Behind the propeller of an electric drone, a removable cover carries the body's shape forward over the motor and lets in its cooling air. The body's mouth at x = 380 mm is 110 wide and runs from z = 43 to 155; the spinner ahead is 48 mm across on an axis at z = 104 and begins at x = 445. Inside are a 60 mm motor plate at x = 424 to 427 and four M3 threads at x = 387, z = 76 and 120 on both sides, square to the skin, and outside it the blades fold back 47 degrees about pins 28 mm from the axis at x = 452. The motor's fan wants at least 500 mm² of openings, the cover comes off for service, and 60 are needed a year.

The cover changes from a squarish mouth to a 48 mm circle in 64 mm, with holes pointing in several directions. Sintered PA12 makes that in one piece without a mould; it is then filled and painted.

The wall is 1.5 mm, as air load and handling are all it bears. It starts 0.4 mm ahead of the body, so paint does not jam the joint, and ends at x = 444, 1 mm short of the spinner and matching its diameter. The quick taper keeps it inside the folded blades.

Air enters through a 20 x 22 mm opening on top and two 12 x 6 mm slots below, about 555 mm² together. The four screw heads sit in shallow round seats cut square to the skin, so they bear flat on the curved wall.

The part in build123d (millimetres):

```python
"""Nose cowl."""

import math
from functools import cache
from build123d import *

SIDES = (1, -1)  # left, right
UP = (Align.CENTER, Align.CENTER, Align.MIN)
CLEAR = {2: 2.4, 2.5: 2.9, 3: 3.4, 4: 4.5, 5: 5.5}  # clearance holes
POD = [(-700, 127.1, 162.9, 17.9, 145, 0, 0), (-600, 124.1, 159.9, 17.9, 142, 0, 0), (-500, 121, 158, 18, 139, 0, 0),
       (-420, 117, 161, 21, 137, 0.2, 0), (-350, 111, 165, 26, 134, 0.5, 0.05), (-275, 99, 170, 34, 130, 0.7, 0.2),
       (-210, 85, 176, 43, 126, 0.8, 0.3), (-80, 52, 187, 60, 114, 0.9, 0.35), (25, 30, 189, 68, 106, 0.9, 0.3),
       (90, 23, 185, 70, 104, 0.9, 0.3), (210, 16, 180, 70, 102, 0.9, 0.25), (300, 25, 172, 66, 100, 0.9, 0.2),
       (380, 43, 155, 55, 101, 0.85, 0.1), (412, 57, 144, 43, 102, 0.6, 0.05), (444, 80, 128, 24, 104, 0, 0)]
POD_WALL = 1.5
FRAME_INSET = 1.66  # frames stand a glue line inside the shell
DRAFT = 0.025
POD_FRONT = 380
NOSE_X, THRUST_Z = 444, 104
COWL_SCREW_X, COWL_SCREW_Z = 387, (76, 120)
INLET_X, INLET = 430, (20, 22)  # ram air for the cruise motor, in the cowl's top
CONE_FRONT = -354
CONE_END = -626
CONE = [(CONE_END, -14, 8, 7, -2, 0, 0), (-612, -30, 14, 14, -3, 0.1, 0), (-585, -42, 17, 19, -4, 0.2, 0),
        (-550, -46, 17.5, 21, -4, 0.3, 0), (-510, -40, 17.5, 21, -3, 0.2, 0), (-440, -20, 17.5, 18, 0, 0, 0),
        (-400, -17.5, 17.5, 17.5, 0, 0, 0), (CONE_FRONT, -17.5, 17.5, 17.5, 0, 0, 0)]


def station(rows, x, inset=0):
    """A row of a body at any x, on fair curves through the given rows, inset square to the skin."""
    k = min(max(sum(row[0] <= x for row in rows) - 1, 0), len(rows) - 2)
    step = rows[k + 1][0] - rows[k][0]
    t = (x - rows[k][0]) / step

    def slope(j, i):
        spans = [(b[0] - a[0], b[i] - a[i]) for a, b in zip(rows[max(j - 1, 0):j + 1], rows[max(j, 1):j + 2])]
        return sum(rise / run ** 2 for run, rise in spans) / sum(1 / run for run, _ in spans)

    row = []
    for i, inward in enumerate((1, -1, -1, 0, 0, 0), 1):
        a, rise, p, q = rows[k][i], rows[k + 1][i] - rows[k][i], step * slope(k, i), step * slope(k + 1, i)
        square, cube = 3 * rise - 2 * p - q, p + q - 2 * rise
        lean = (p + 2 * square * t + 3 * cube * t * t) / step
        row.append(a + p * t + square * t * t + cube * t ** 3 + inward * inset * math.hypot(1, lean))
    return row[:4] + [full * (1 + inset / row[2]) for full in row[4:]]


def quarters(rows, x, inset):
    """Bezier points (y, z) of a section's lower and upper quarter, from the centre line outward."""
    bottom, top, half, mid, *fullness = station(rows, x, inset)
    curves = []
    for z, full in zip((bottom, top), fullness):
        a, b, c = 0.33 + 0.5 * full, 0.63 + 0.37 * full, 0.145 * (1 - full)
        shares = (0, 0), (a, DRAFT * a), (b, c + DRAFT * full), (1 - c, 1 - b + DRAFT * full), (1, 1 - a), (1, 1)
        curves.append([(half * u, z + (mid - z) * v) for u, v in shares])
    return curves


def half_width(x, z, inset=FRAME_INSET):
    """Of the pod at that place."""
    points = quarters(POD, x, inset)[z > station(POD, x)[3]]
    low, high = 0, 1
    for _ in range(30):
        t = (low + high) / 2
        y, height = (sum(math.comb(5, k) * t ** k * (1 - t) ** (5 - k) * p[i] for k, p in enumerate(points)) for i in (0, 1))
        low, high = (t, high) if abs(height - points[0][1]) < abs(z - points[0][1]) else (low, t)
    return y


def former(rows, x, inset=0, sides=SIDES):
    """A section as a flat sketch: its x is the aircraft's y, its y the aircraft's z."""
    lower, upper = quarters(rows, x, inset)
    with BuildSketch() as sketch:
        with BuildLine():
            for side in sides:
                for points in (lower, upper):
                    Bezier(*[(side * y, z) for y, z in points])
            if len(sides) == 1:
                Line(lower[0], upper[0])
        make_face()
    return sketch.sketch


@cache
def hull(start, end, inset=0, sides=SIDES, wall=0, tail=False):
    """The pod or the tail cone between two stations: solid, or a shell of that wall."""
    rows = CONE if tail else POD
    count = max(round((end - start) / (13 if tail else 20)), 4)
    sections = []
    for x in (start + (end - start) * k / count for k in range(count + 1)):
        face = former(rows, x, inset, sides)
        sections.append(Plane.YZ.offset(x) * (face - former(rows, x, inset + wall, sides) if wall else face))
    with BuildPart() as body:
        loft(sections)
    return body.part


def cowl_screws():
    """On the seats of their heads, square to the skin."""
    places = []
    for side in SIDES:
        for z in COWL_SCREW_Z:
            y = half_width(COWL_SCREW_X, z, 0)
            normal = (y - half_width(COWL_SCREW_X + 1, z, 0), side, y - half_width(COWL_SCREW_X, z + 1, 0))
            places.append(Plane((COWL_SCREW_X, side * y, z), z_dir=normal).offset(-0.4).location)
    return places


with BuildPart() as cowl:
    add(hull(POD_FRONT + 0.4, NOSE_X, wall=POD_WALL))
    with Locations(*cowl_screws()):
        Cylinder(3.1, 3, align=UP, mode=Mode.SUBTRACT)
        Cylinder(CLEAR[3] / 2, 8, mode=Mode.SUBTRACT)
    with BuildSketch():  # air inlets
        with Locations(*[(400, side * 11) for side in SIDES]):
            SlotOverall(12, 6)
    extrude(amount=THRUST_Z, mode=Mode.SUBTRACT)
    with BuildSketch(Plane.XY.offset(THRUST_Z)):
        with Locations((INLET_X, 0)):
            RectangleRounded(*INLET, 4)
    extrude(amount=THRUST_Z, mode=Mode.SUBTRACT)

result = cowl.part
```
